Above a six-head embroidery machine, 54 threads come forward from their cones. At the front of the rack each one passes an eye and then a small tensioner. Design the rail that carries both; 60 a year.

Lengths are from the machine's middle, heights down from the underside of the rack's arms.
- Four arms, 20 mm square, at −1,220, −420, 380 and 1,180 mm, each with an M4 thread in its underside.
- Threads: six groups of nine, 40 mm apart, the groups centred 400 mm apart from −1,000 to +1,000 mm.
- Eyes 18 mm down, in line with those behind. Each is a ceramic eyelet with a 3.3 mm shank.
- Tensioners 59 mm down, facing the operator. Each has an M4 stud 8 mm long and a 17 mm body.

Operators reach over it all day and may pull on it with 50 N. Hands touch its edges.

The rail needs a level face to hang from and an upright one for the threads, so it is an angle: one sheet, bent once, 2,460 mm long. That covers all four arms in one piece, and keeps all 54 eyes at one height.

I use 5052 aluminium, which bends well and keeps the rack light. It is 4 mm thick because the tensioners' studs screw straight into it: M4 gets more than five turns, and 54 nuts are saved.

The upright face is 70 mm high, which leaves 11 mm below the studs. It stands 19 mm in front of the arms' screws.

The arms are 800 mm apart. A 50 N pull to the front between two of them bends the angle about 0.4 mm. At the lower edge, with a lever of 67 mm, the same pull also twists it by 0.013 rad, which adds about 0.9 mm: 1.3 mm in all, and it springs back.

Holes for eyes and studs are cut with the outline, so their spacing needs no marking out. The edges are broken by 0.4 mm for the hands, then the rail is powder-coated. The holes for eyes and studs are plugged for that: a coat 0.08 mm thick would narrow the eyes' holes from 3.4 to 3.24 mm, too tight for their 3.3 mm shanks, and would clog the studs' threads.

Hands meet the rail's four outer corners too, two at each end. Broken edges alone would leave them square and sharp, so they are rounded to a radius of 5 mm in the blank.

The model, in build123d:

```python
"""Tensioner rail."""

import math
from build123d import *

UP, DOWN, RIGHT, LEFT, REAR, FRONT = (Vector(v) for v in [(0, 0, 1), (0, 0, -1), (1, 0, 0), (-1, 0, 0), (0, 1, 0), (0, -1, 0)])
CUT = Mode.SUBTRACT
STANDING = (Align.CENTER, Align.CENTER, Align.MIN)
CLEAR = {3: 3.4, 4: 4.5, 5: 5.5, 6: 6.6, 8: 9, 10: 11}  # ISO 273 clearance holes
EDGE_BREAK = 0.4  # on the cut edges that a hand meets, where a piece is too large for the tumbler
HEAD_PITCH, HEADS = 400, 6
HEAD_X = [(k - (HEADS - 1) / 2) * HEAD_PITCH for k in range(HEADS)]
NEEDLES = 9
EYELET = 3.4
POST_X = (-1220, -420, 380, 1180)
RACK_X = (-1250, 1210)
RACK_Z = 1625
RACK_KNOB_Z = 1566
RACK_KNOB_PITCH = 40
RACK_EYE_Z = 18
RACK_T = 4
RAIL_FACE = 19
RACK_CORNER = 5  # radius of the sheet's four outer corners, which hands meet


def at(x=0, y=0, z=0, way=UP, side=None):
    """A place whose z points along way; if way is level, its y points up."""
    way = Vector(way)
    return Location(Plane((x, y, z), side or (RIGHT if abs(way.Z) > 0.999 else UP.cross(way)), way))


def polar(origin, length, angle, across=0):
    c, s = math.cos(math.radians(angle)), math.sin(math.radians(angle))
    return origin[0] + length * c - across * s, origin[1] + length * s + across * c


def heading(a, b):
    return math.degrees(math.atan2(b[1] - a[1], b[0] - a[0]))


def beside(corners, gap, closed=False):
    """The same corners moved to the left of their way by gap."""
    moved = []
    for k, c in enumerate(corners):
        before, after = heading(corners[k - 1], c), heading(c, corners[(k + 1) % len(corners)])
        if not closed:
            before, after = (after if k == 0 else before), (before if k == len(corners) - 1 else after)
        turn = (after - before + 180) % 360 - 180
        moved.append((*polar(c, gap / math.cos(math.radians(turn / 2)), before + turn / 2 + 90), turn))
    return moved


def outline(corners):
    """A sketch through corners (x, y) or (x, y, fillet radius)."""
    ends = []
    for k, (c, (_, _, turn)) in enumerate(zip(corners, beside(corners, 0, True))):
        r, way = (c[2] if len(c) > 2 and abs(turn) > 0.01 else 0), heading(corners[k - 1], c)
        reach = r * math.tan(math.radians(abs(turn) / 2))
        crown = polar(c, r / math.cos(math.radians(turn / 2)) - r, way + turn / 2 + math.copysign(90, turn))
        ends.append((polar(c, -reach, way), crown, polar(c, reach, way + turn), r))
    with BuildSketch() as sketch:
        with BuildLine():
            for k, (start, crown, end, r) in enumerate(ends):
                if math.dist(ends[k - 1][2], start) > 1e-6:
                    Line(ends[k - 1][2], start)
                if r:
                    ThreePointArc(start, crown, end)
        make_face()
    return sketch.sketch


def folded(path, t, r=None):
    """The section of bent sheet: the metal lies t thick to the left of path, with inside radius r."""
    r, other = r or t, beside(path, t)
    near = [(*c, (r + t if o[2] > 0 else r) if o[2] else 0) for c, o in zip(path, other)]
    return outline(near + [(x, y, (r if turn > 0 else r + t) if turn else 0) for x, y, turn in other[::-1]])


def bosses(d, length, points=((0, 0),), way=UP, mode=Mode.ADD):
    with Locations(*[at(*p, way=way) for p in points]):
        Cylinder(d / 2, length, align=STANDING, mode=mode)


def holes(d, depth, points=((0, 0),), way=UP):
    bosses(d, depth, points, way, CUT)


def break_edges(through, broken=True):
    """Chamfers the cut edges of sheet this thick, or the ends of a tube this long; the blank is cut without."""
    def across(edge):
        return math.isclose(edge.length, through, abs_tol=0.001)
    if broken:
        chamfer([edge for face in faces() if any(map(across, face.edges())) for edge in face.edges() if not across(edge)], EDGE_BREAK)


RACK_EYES = [head + RACK_KNOB_PITCH * (k - NEEDLES // 2) for head in HEAD_X for k in range(NEEDLES)]


def rack_rail(drop, broken):
    """An angle under the arms, with an eye for each thread."""
    extrude(Plane.YZ.offset(RACK_X[0]) * folded([(10, 0), (-RAIL_FACE, 0), (-RAIL_FACE, -drop)], RACK_T, 5), RACK_X[1] - RACK_X[0])
    fillet([edge for edge in edges() if math.isclose(edge.length, RACK_T, abs_tol=0.001)], RACK_CORNER)  # only the corners are as long as the sheet is thick
    break_edges(RACK_T, broken)
    holes(CLEAR[4], RACK_T, [(x, 0) for x in POST_X], DOWN)
    holes(EYELET, RACK_T, [(x, -RAIL_FACE, -RACK_EYE_Z) for x in RACK_EYES], REAR)


broken = True

with BuildPart() as p:
    rack_rail(70, broken)
    holes(4, RACK_T, [(x, -RAIL_FACE, RACK_KNOB_Z - RACK_Z) for x in RACK_EYES], REAR)

result = p.part
```
